A hand nut holds the swivelling cassette in a pool cleaner's ASA body. This ring gives the nut its thread. Stations s run up the common axis, in mm.

- Body collar: bore radius 33.4 at its top face, s 214, narrowing downward by 0.5°. Above s 214 there is room to radius 36.8.
- In the collar: four windows every 90°, at least 11.8 wide, s 178.4 to 183.4; two opposite keyways 6.4 wide, each above a window, to radius 34.8, from the top down to s 199.6. Under one keyway a louvre of the body fills the window's lower part, up to about s 180.4 at the bore.
- Nut: male thread 62 x 3, s 199 to 217.5. It seats on this ring at s 217.5, out to radius 35.3.
- The cassette, radius 28, passes through.
- Loads: 6 N·m from the nut; 40 N upward.
- It goes in from above, once, without tools, and stays in when the nut comes off.
- Chlorinated water. We need 50,000 a year.

The nut is opened often, wet and without grease, so its thread runs in acetal, which slides well on ASA. The ring is injection moulded, with an unscrewing core for the thread.

A flange of 36.5 mm radius and 3.5 mm height sits on the collar. The nut seats on this flange, so the force of tightening stays inside the ring and doesn't load the latches.

The four latches are arms 11 mm wide and about 18 mm long, freed by 2 mm slots. Their barbs reach 0.7 mm behind the windows' edges. To pass the bore, an arm strains by about 1.1% (1.5 x 2.0 x 0.72 / 13.8²). Each latch carries 10 N of the 40 N pull.

Two keys, 6 mm wide, take the torque. At 6 N·m each bears 88 N on 1.2 by 14 mm, about 5 MPa.

The part in CadQuery (millimetres):

```python
"""Thread insert."""

import math
import cadquery as cq

CORE_DRAFT = 0.5
COLLAR_S = (175, 214)
COLLAR_BORE = 33.4
LATCHES, LATCH_W, LATCH_S, BARB = 4, 11, (178.5, 183.3), 0.7
KEY_W, KEY_R, KEY_S = 6, 34.6, 200
NUT_THREAD = 62
NUT_THREAD_S = 199
INSERT_R, INSERT_TOP = 36.5, 217.5


def lean(depth, angle=CORE_DRAFT):
    return depth * math.tan(math.radians(angle))


def insert_keys(play, top):
    """Two keys take the hand nut's torque from the insert into the collar."""
    plane = cq.Plane(origin=(0, 0, top), xDir=(1, 0, 0), normal=(0, 0, -1))
    return (
        cq.Workplane(plane)
        .pushPoints([(KEY_R - 1.25, 0), (1.25 - KEY_R, 0)])
        .rect(2.5 + 2 * play, KEY_W + 2 * play)
        .extrude(top - KEY_S + 2 * play, taper=CORE_DRAFT)
    )


def insert_bore():
    thread_r, low = NUT_THREAD / 2, LATCH_S[0] + 0.2
    return [(thread_r + lean(NUT_THREAD_S - low), low), (thread_r, NUT_THREAD_S), (thread_r, INSERT_TOP - 0.6)]


low, outside = insert_bore()[0][1], COLLAR_BORE - 0.5
catch = LATCH_S[1] - 0.1
latches = (
    cq.Workplane("XY", origin=(0, 0, low))
    .polarArray(outside, 0, 360, LATCHES)
    .rect(8, LATCH_W)
    .extrude(10)
)
barbs = (
    cq.Workplane("XZ")
    .polyline([
        (outside - 1, low + 1.4),
        (outside, low + 1.4),
        (COLLAR_BORE + BARB - 0.25, catch - 1.2),
        (COLLAR_BORE + BARB - 0.25, catch),
        (outside - 1, catch),
    ])
    .close()
    .revolve(360, (0, 0, 0), (0, 1, 0))
    .intersect(latches)
)

body = (
    cq.Workplane("XZ")
    .polyline([
        (outside - 0.5, low),
        (outside, low + 1),
        (COLLAR_BORE - 0.2, COLLAR_S[1]),
        (INSERT_R, COLLAR_S[1]),
        (INSERT_R, INSERT_TOP - 0.6),
        (INSERT_R - 0.6, INSERT_TOP),
        (NUT_THREAD / 2 + 0.6, INSERT_TOP),
        *insert_bore()[::-1],
    ])
    .close()
    .revolve(360, (0, 0, 0), (0, 1, 0))
    .union(barbs)
    .union(insert_keys(0, COLLAR_S[1] + 1))
)

# A slot on each side frees each latch arm.
slots = (
    cq.Workplane("XY", origin=(0, 0, low - 1))
    .pushPoints([(outside, LATCH_W / 2 + 1), (outside, -LATCH_W / 2 - 1)])
    .rect(10, 2)
    .extrude(NUT_THREAD_S - low - 1)
)
for i in range(LATCHES):
    body = body.cut(slots.rotate((0, 0, 0), (0, 0, 1), i * 360 / LATCHES))

result = body
```
